A toy robot's left boot hides its drive, and this outer half meets the inner one on the boot's middle plane; all distances run from the knee axis on that plane. The thigh's round tongue, 16 mm wide, ends 8.9 mm outboard and turns 10 degrees each way on a hollow sleeve of the inner half, 4.8 mm inside from a floor at 4.5 mm outboard to its end at 9 mm; a 4 mm link pin, 20 mm long, crosses 19 mm behind the knee. The inner half also brings three screw sockets, 4.8 mm inside with floors 8 mm outboard: 33.8 mm ahead and 18.5 mm down, 20.5 mm ahead and 56 mm down, and 25 mm behind and 21 mm down. The sole comes up from below, with screws 21 mm outboard, 18 mm ahead and 3 mm behind, seating 71 mm down, and the gearbox offers two pads, 63.09 mm down at the middle plane and sloping to 63.18 mm at their ends 8.2 mm outboard, around 33 mm ahead and 38 mm behind, that must take the robot's 5.8 N. A 24 mm trim cap with an 8.1 mm spigot goes on outside, 16 mm behind and 57 mm down, and 60,000 boots of this hand are made a year.

The weight has to reach the gearbox pads without resting on the sole's screws. Two 1.3 mm ribs do that: a bulkhead across the toe and a shelf at the heel, both standing on the pads. Their undersides lie 63.1 mm down at the middle plane and slope as the pads do. With undersides 0.16 mm higher they would miss the pads, and this half would rest on the sole first. The lugs stay 0.1 mm clear of the sole until its screws are drawn, so the ribs land first and the screws press them on the pads. Both heights are for this half alone.

The rest is a 1.8 mm ABS shell, injection moulded and drawn sideways.

- Knee: a cheek at 9.2 mm leaves 0.3 mm beside the tongue. A 4.6 mm post reaches into the hollow sleeve and takes a screw there, so the pivot is held at both sides.
- Link: a boss with a blind bore takes half of the pin, which is trapped when the boot closes.
- Sole: two lugs for screws from below. Their holes run across the draw, so the mould needs one slide.
- Inner half: three more posts, at shin, instep and calf.
- Ankle: a raised round pad, 30 mm across, carries the cap, with an 8.2 mm hole for its spigot.

Shin, calf and toe plates stand 0.7 mm proud as part of the shell.

CAD program (CadQuery, mm):

```python
"""Boot outer left. The origin lies on the floor: x runs outboard from the boot's middle plane, y toward the heel and z up.
The knee axis is at y = 12, z = 87."""

import math
import cadquery as cq

WALL = 1.8
DRAFT, RIB_DRAFT, PIN_DRAFT, SKIN_DRAFT = 1, 0.7, 0.6, 2
RELIEF = 0.7  # height of raised panels
LEAD_IN = 0.4
PILOT_D = 1.8
POST_D = 4.6
HIP_Y = 12
KNEE_Z = 87
LINK_Y = 31
KNEE = (HIP_Y, KNEE_Z)
LINK_FOOT = (LINK_Y, KNEE_Z)
KNEE_GAP = 9.2
KNEE_SLEEVE_D = 8
KNEE_DISC_D = 19
KNEE_FACE = 13.5
KNEE_JOINT = 4.5
LINK_THICKNESS = 3.6
LINK_BOSS_D = 7.5
LINK_PIN_D = 4
LINK_PIN_LENGTH = 20
BOOT = ((6, -38.5, 56.5, 27.3, 3.2, 7), (20, -39.5, 56.2, 27.3, 3.2, 7), (29, -39, 54.8, 26.7, 3, 6.8), (34.5, -35, 53.9, 26.2, 2.9, 6.5), (39.5, -27, 53, 25.6, 2.9, 6),
        (43.5, -17.5, 52.5, 25.2, 3, 6), (47, -19.5, 52, 25.2, 2.9, 6), (55, -24.5, 50.5, 25.2, 2.7, 5.5), (58, -29, 50, 25.2, 2.6, 5.5), (68, -29.7, 47.5, 24.3, 2.5, 5),
        (79, -25, 44, 22, 2.7, 4.5), (86, -19.5, 40, 20, 3, 4), (90, -15.5, 37, 18.3, 3.3, 4))
COLLAR = ((85, -15.5, 16, 15.3, 4, 4), (94.2, -8.7, 16, 13.7, 4, 4))
SADDLE = ((-0.5, 105), (-0.5, 76, 11), (20, 76, 9), (26, 82, 3), (64, 82), (64, 105))
KNEE_CHEEK = ((-3, 72), (-3, 93), (10, 93), (21, KNEE_Z), (34.5, KNEE_Z), (34.5, 72))
KNEE_SLOT = ((1.5, 70), (35.5, 70), (35.5, 102), (-0.9, 102), (-0.9, 84.5), (1.5, 78.5))
BOOT_HEM = ((-60, -5), (70, -5), (70, 16), (52, 16, 2), (48, 12, 2), (-5, 12, 6), (-27, 24.5, 25), (-60, 32))
SHIN_GUARD = ((-40, 56.5), (-11.5, 56.5, 2), (-14.5, 69, 30), (-10, 86, 1), (-40, 86))
CALF_PLATE = ((20, 48, 2), (33, 49, 10), (46, 38), (64, 38), (64, 79), (27, 79, 2), (21, 73, 6), (9, 72.5, 1), (11, 61, 20))
TOE_CAP = ((-50, 15), (-24, 15), (-23.5, 27, 8), (-13, 37, 6), (-3, 38.5, 0.5), (-17, 42), (-50, 42))
ANKLE = (28, 30)
ANKLE_RING_D = 30
ANKLE_FACE = 28.2
BOOT_SCREWS, BOOT_JOINT = ((-21.8, 68.5), (-8.5, 31), (37, 66)), -8
SOLE_SCREWS, SOLE_JOINT = ((21, -6), (21, 15)), 16
IDLER_Y = -21
CASE_FACE = -6
CASE_PADS, CASE_PAD_Z = ((IDLER_Y - 3, IDLER_Y + 3), (47.5, 53.2)), 24  # the boot's ribs stand on these two pads of the gearbox
PAD_DROP, LUG_LIFT = 0.16, 0.1  # in this half alone: the ribs come down to the pads' drafted tops, and the lugs clear the sole until its screws are drawn
Z = cq.Vector(0, 0, 1)


def slope(degrees):
    return math.tan(math.radians(degrees))


def rect(u0, u1, v0, v1):
    return [(u0, v0), (u1, v0), (u1, v1), (u0, v1)]


def outline(corners, x, grow=0):
    """A closed wire at x through corners (y, z) or (y, z, radius), moved outward by grow."""
    points = [cq.Vector(c[0], c[1]) for c in corners]
    hand = math.copysign(1, sum(a.cross(b).z for a, b in zip(points, points[1:] + points[:1])))
    ways = [(b - a).normalized() for a, b in zip(points, points[1:] + points[:1])]
    bends = []
    for k, (point, corner) in enumerate(zip(points, corners)):
        come, go = ways[k - 1], ways[k]
        turn = hand * math.atan2(come.cross(go).z, come.dot(go))
        out = (come + go).normalized().cross(Z) * hand
        point = point + out * (grow / math.cos(turn / 2))
        radius = max(corner[2] + math.copysign(1, turn) * grow, 0.1) if len(corner) > 2 else 0
        run, sag = radius * abs(math.tan(turn / 2)), math.copysign(radius * (1 / math.cos(turn / 2) - 1), turn)
        bend = (point - come * run, point - out * sag, point + go * run) if radius else (point,)
        bends.append([(p.x, p.y) for p in bend])
    wire = cq.Workplane("YZ", origin=(x, 0, 0)).moveTo(*bends[0][0])
    for k, bend in enumerate(bends):
        if k:
            wire = wire.lineTo(*bend[0])
        if len(bend) > 1:
            wire = wire.threePointArc(bend[1], bend[2])
    return wire.close()


def prism(corners, start, end, grow=0, draft=DRAFT):
    """An outline drawn from start to end along x; it narrows toward end by its draft."""
    base = outline(corners, start, grow)
    if not draft:
        return base.extrude(end - start)
    tip = outline(corners, end, grow - slope(draft) * abs(end - start))
    return cq.Workplane(obj=cq.Solid.makeLoft([base.val(), tip.val()], True))


def turned(axis, at, profile):
    """A solid of revolution from (diameter, height) pairs, about the line along an axis (x or z) through at."""
    if axis == "x":
        plane = cq.Plane((0, *at), (0, 0.6, 0.8), (0, 0.8, -0.6))
    else:
        plane = cq.Plane((*at, 0), (0.8, 0.6, 0), (0.6, -0.8, 0))
    section = [(0, profile[0][1]), *((d / 2, h) for d, h in profile), (0, profile[-1][1])]
    return cq.Workplane(plane).polyline(section).close().revolve(360, (0, 0, 0), (0, 1, 0))


def rod(axis, at, d, start, end, draft=0):
    """A pin, boss or bore of diameter d at start; it narrows toward end by its draft."""
    return turned(axis, at, [(d, start), (d - 2 * slope(draft) * abs(end - start), end)])


def mouth(at, d, level, size=LEAD_IN):
    """The lead-in chamfer of a bore that opens toward the middle plane."""
    return turned("x", at, [(d + 2 * size + 0.1, level - 0.05), (d - 0.2, level + size + 0.1)])


def running(steps):
    """The running total of the steps, from 0."""
    totals = [0]
    for step in steps:
        totals.append(totals[-1] + step)
    return totals


def reached(marks, value):
    """How many of the rising marks lie at or below this value."""
    return sum(mark <= value for mark in marks)


def fair(rows, count=240):
    """Rows at close steps, on curves that pass through the given ones and never overshoot them."""
    steps = [math.hypot(b[0] - a[0], max(abs(v - u) for u, v in zip(a[1:4], b[1:4]))) for a, b in zip(rows, rows[1:])]
    rates = [[(v - u) / h for u, v in zip(a, b)] for a, b, h in zip(rows, rows[1:], steps)]
    slopes = [rates[0], *([2 * p * q / (p + q) if p * q > 0 else 0 for p, q in zip(a, b)] for a, b in zip(rates, rates[1:])), rates[-1]]
    marks, out = running(steps), []
    for i in range(count + 1):
        k = min(reached(marks, marks[-1] * i / count), len(steps)) - 1
        t, h = (marks[-1] * i / count - marks[k]) / steps[k], steps[k]
        out.append([(1 + 2 * t) * (1 - t) ** 2 * a + t * (1 - t) ** 2 * h * p + t * t * (3 - 2 * t) * b + t * t * (t - 1) * h * q
                    for a, b, p, q in zip(rows[k], rows[k + 1], slopes[k], slopes[k + 1])])
    return out


def between(rows, column, value):
    """The row at which a rising column has this value."""
    k = min(max(reached([r[column] for r in rows], value), 1), len(rows) - 1)
    t = min(max((value - rows[k - 1][column]) / (rows[k][column] - rows[k - 1][column]), 0), 1)
    return [a + (b - a) * t for a, b in zip(rows[k - 1], rows[k])]


def stations(rows, inset):
    """Evenly spaced rows of the surface that lies inset under the given one."""
    fine, sunk = fair(rows), []
    first, last = fine[0][0], fine[-1][0]
    for row in fine:
        s = first + inset + (row[0] - first) * (last - first - 2 * inset) / (last - first)
        near = [(r, math.copysign(math.sqrt(inset ** 2 - (r[0] - s) ** 2), inset)) for r in fine if abs(r[0] - s) < abs(inset)] + [(between(fine, 0, s), inset)]
        least, most = (min, max) if inset >= 0 else (max, min)
        sunk.append([s, most(r[1] + d for r, d in near), least(r[2] - d for r, d in near), least(r[3] - d for r, d in near), *between(fine, 0, s)[4:]])
    run = running(math.hypot(b[0] - a[0], max(abs(v - u) for u, v in zip(a[1:4], b[1:4]))) for a, b in zip(sunk, sunk[1:]))
    marked, count = [[m, *r] for m, r in zip(run, sunk)], max(36, round(run[-1] / 1.2))
    table = [between(marked, 0, run[-1] * i / (count - 1))[1:] for i in range(count)]
    for _ in range(3):
        table[1:-1] = [[(u + 2 * v + w) / 4 for u, v, w in zip(*three)] for three in zip(table, table[1:], table[2:])]
    return table


def hull(rows, inset=0):
    """One half of a sculpted body, from its parting plane outward, or the surface inset under it.
    A row is (z, y from, y to, depth, fullness of the two corners): fullness 2 is an ellipse and 6 nearly square."""
    table = stations(rows, inset)
    count = len(table)
    lean, grid = slope(SKIN_DRAFT), []
    for k, (s, a0, a1, depth, n0, n1) in enumerate(table):
        top, tilt, quarters = (a0 + a1) / 2, lean * (1 - 2 * k / (count - 1)), []
        for rim, power in ((a0, n0), (a1, n1)):
            turns = [(i / 60) ** 2 * (3 - i / 30) * math.pi / 2 for i in range(61)]
            rises = [(math.sin(t) ** (2 / power) * depth, abs(math.cos(t)) ** (2 / power)) for t in turns]
            fine = [(top + (rim - top - math.copysign(min(lean * b, abs(rim - top) / 2), rim - top)) * f, b) for b, f in rises]
            stretch = max(1, abs(rim - top) / (2.5 * depth))  # keeps enough points on the rim of a shallow body
            run = running(math.hypot(q[0] - p[0], stretch * (q[1] - p[1])) for p, q in zip(fine, fine[1:]))
            quarters.append([between([[m, *p] for m, p in zip(run, fine)], 0, run[-1] * i / 16)[1:] for i in range(17)])
        grid.append([cq.Vector(b, a, s + tilt * b) for a, b in quarters[0] + quarters[1][-2::-1]])
    skin = cq.Face.makeSplineApprox(grid, tol=0.04, minDeg=3, maxDeg=3)
    edges = sorted(skin.Edges(), key=lambda e: e.BoundingBox().xlen)
    rims, ends = edges[:2], edges[2:]
    chords = [cq.Edge.makeLine(e.startPoint(), e.endPoint()) for e in ends]
    loops = [[*rims, *chords], *([e, c] for e, c in zip(ends, chords))]
    caps = [cq.Face.makeFromWires(cq.Wire.assembleEdges(loop)) for loop in loops]
    return cq.Workplane(obj=cq.Solid.makeSolid(cq.Shell.makeShell([skin, *caps])).fix())


def pilot(axis, at, level, depth):
    return rod(axis, at, PILOT_D, level - 0.2, level + depth, PIN_DRAFT)


def post(at, level, reach=40):
    """The boss that a screw cuts its thread in, cored down to the wall."""
    return rod("x", at, POST_D, level, level + reach, -RIB_DRAFT).cut(pilot("x", at, level, reach + 1))


def rib(corners):
    """A rib that runs from the seam to the shell, and thickens toward it."""
    return prism(corners, -1, 35, -slope(PIN_DRAFT), -PIN_DRAFT)


def boot_body(inset=0):
    body = hull(BOOT, inset)
    if not inset:
        raised = hull(BOOT, -RELIEF)
        for panel in (SHIN_GUARD, CALF_PLATE, TOE_CAP):
            body = body.union(raised.intersect(prism(panel, -1, 32)))
    ankle_ring = turned("x", ANKLE, [(ANKLE_RING_D + 7 - 2.4 * inset, 19), (ANKLE_RING_D - 1.5 * inset, ANKLE_FACE - 1.2 - inset), (ANKLE_RING_D - 3 - inset, ANKLE_FACE - inset)])
    return body.union(hull(COLLAR, inset)).union(ankle_ring).cut(prism(SADDLE, -1, 35, inset, -DRAFT))


def boot_room():
    """The hollow of the boot, less the screw posts, the lugs for the sole,
    and the toe's bulkhead and heel's shelf, which put the robot's weight on the gear case."""
    seat = CASE_PAD_Z - slope(PIN_DRAFT) * CASE_FACE - PAD_DROP
    room = boot_body(WALL)
    for at in BOOT_SCREWS:
        room = room.cut(post(at, -BOOT_JOINT))
    room = room.cut(rib(rect(IDLER_Y - 0.65, IDLER_Y + 0.65, seat, 43.5)))
    room = room.cut(rib(rect(CASE_PADS[1][0] + 1, 60, seat, seat + 1.3)))
    for x, y in SOLE_SCREWS:
        lug = prism(rect(y - 2.1, y + 2.1, SOLE_JOINT + 0.06 + LUG_LIFT, SOLE_JOINT + 8.2), x - 2.3, 32, draft=-PIN_DRAFT)
        room = room.cut(lug.cut(pilot("z", (x, y), SOLE_JOINT, 7.2)))
    return room


def make_boot_outer_left():
    cheek = prism(KNEE_CHEEK, KNEE_GAP, KNEE_GAP + 2, draft=0).intersect(prism(SADDLE, 5, 15, 1, 0))
    knee_disc = turned("x", KNEE, [(KNEE_DISC_D, KNEE_GAP), (KNEE_DISC_D - 0.2, KNEE_FACE - 0.6), (KNEE_DISC_D - 1.4, KNEE_FACE), (11.5, KNEE_FACE), (11, KNEE_FACE - 0.4)])
    link_boss = turned("x", LINK_FOOT, [(LINK_BOSS_D - 0.3, LINK_THICKNESS / 2 + 0.3), (LINK_BOSS_D, KNEE_GAP + 1), (LINK_BOSS_D - 0.2, KNEE_FACE - 1), (LINK_BOSS_D - 1.2, KNEE_FACE - 0.5)])
    knee_groove = rod("x", KNEE, KNEE_DISC_D - 2 * WALL, KNEE_GAP - 0.1, KNEE_FACE - 2, 3).cut(rod("x", KNEE, KNEE_SLEEVE_D + 0.4, KNEE_GAP - 1, 20, -3))
    return (
        boot_body()
        .cut(boot_room())
        .cut(prism(BOOT_HEM, -1, 35, 0, -RIB_DRAFT))
        .cut(prism(KNEE_SLOT, -1, KNEE_GAP))
        .union(cheek)
        .union(knee_disc)
        .union(link_boss)
        .cut(rod("x", LINK_FOOT, LINK_PIN_D + 0.15, LINK_PIN_LENGTH / 2 + 0.3, 0, -PIN_DRAFT))
        .cut(mouth(LINK_FOOT, LINK_PIN_D + 0.3, LINK_THICKNESS / 2 + 0.3))
        .cut(knee_groove)
        .union(rod("x", KNEE, POST_D, KNEE_JOINT, KNEE_GAP + 1, -RIB_DRAFT))
        .cut(pilot("x", KNEE, KNEE_JOINT, 7.2))
        .cut(rod("x", ANKLE, 8.2, 24, 32))
    )


result = make_boot_outer_left()
```
